Two pinion shafts in a robot's wrist push their ball bearings out of the housing. Design what holds both bearings in.

The datum is the drive shaft's centre line on the housing's milled floor. The bearings are 40 mm across, flush with the floor, at 36.9 mm to the left and right and 20 mm below the datum. Four M5 threads lie at (-38, 8), (38, 8), (-12, -34) and (12, -34). The floor's recess is 120 x 58 mm with corners of 23 mm, centred 14 mm below the datum.

Gears 45 mm across, on the drive shaft and one pinion shaft, turn 6 mm above the floor. Through the part's own depth pass a 26 mm hub on one pinion shaft, a 23 mm spacer on the other, and the drive shaft's end with a circlip 18 mm across.

The thrust is 4 kN on one bearing and 2 kN on the other at peak. It runs in oil; 1,500 a year.

With gears 6 mm above the floor, the part has to be a flat plate, and 5 mm is the most I can use while keeping 1 mm free. One plate over both bearings shares the four screws. It is laser cut from S700MC and tumbled, with no machining.

Over each bearing I cut a 34 mm hole. The plate then laps the outer ring by 3 mm all round, and the hub and the spacer turn freely with at least 4 mm of gap. A 22 mm hole in the middle clears the drive shaft's circlip by 2 mm.

Two screws stand close to each bearing, about 28 mm from its centre. Their button heads, 9.5 mm across, rise past the gears' faces but stay 0.8 mm outside the teeth. The bearing's centre lies 14 mm outside the line through its two screws, so the larger thrust also tips the plate: it puts about 2.4 kN on the upper screw and 1.9 kN on the lower, well within an M5. The outline is 118 x 56 mm with corners of 22 mm, which leaves 1 mm to the recess. The screws locate the plate, so the edge needs no fit.

The thrust decides the steel. With its lever of 14 mm, the 4 kN thrust bends the plate along the line of the two screws with 55 N m, and the holes leave 34 mm of steel there. At 5 mm thick that gives about 390 MPa at peak, above the 355 MPa at which S355 yields. There is no room for a thicker plate, so I chose S700MC, which yields at 700 MPa, 1.8 times that peak.

CAD program (CadQuery, mm):

```python
"""Bearing retainer. One plate takes the thrust of both hypoid pinions."""

import math
import cadquery as cq


def polar(r, angle, about=(0, 0)):
    return about[0] + r * math.cos(math.radians(angle)), about[1] + r * math.sin(math.radians(angle))


CLEARANCE = {3: 3.4, 4: 4.5, 5: 5.5, 6: 6.6, 8: 9, 10: 11, 12: 13.5}
STAGE_WRIST = (1.5, 28, 28, 0, 0.03)  # module, pinion, wheel, shift, backlash


def centres(stage):
    module, pinion, wheel = stage[:3]
    return module * (pinion + wheel) / 2


HYPOID_OFFSET = 20
PINION_ANGLE = math.degrees(math.asin(HYPOID_OFFSET / centres(STAGE_WRIST)))
PINIONS_AT = [polar(centres(STAGE_WRIST), -PINION_ANGLE), polar(centres(STAGE_WRIST), 180 + PINION_ANGLE)]  # axis 5, axis 6
PINION_BEARING = (17, 40, 17.5)
RETAINER, RETAINER_AT, RETAINER_CORNER = (118, 56, 5), (0, -14), 22  # in S700MC; S355 would yield under the thrust
RETAINER_SCREWS = [(-38, 8), (-12, -34), (12, -34), (38, 8)]

CENTRE = [(0, 0)]

wide, high, thick = RETAINER
retainer = (
    cq.Workplane("XY")
    .center(*RETAINER_AT)
    .rect(wide, high)
    .extrude(thick)
    .edges("|Z")
    .fillet(RETAINER_CORNER)
    .faces(">Z")
    .workplane(origin=(0, 0, 0))
    .pushPoints(PINIONS_AT)
    .hole(PINION_BEARING[1] - 6)
    .pushPoints(CENTRE)
    .hole(22)
    .pushPoints(RETAINER_SCREWS)
    .hole(CLEARANCE[5])
)

result = retainer
```
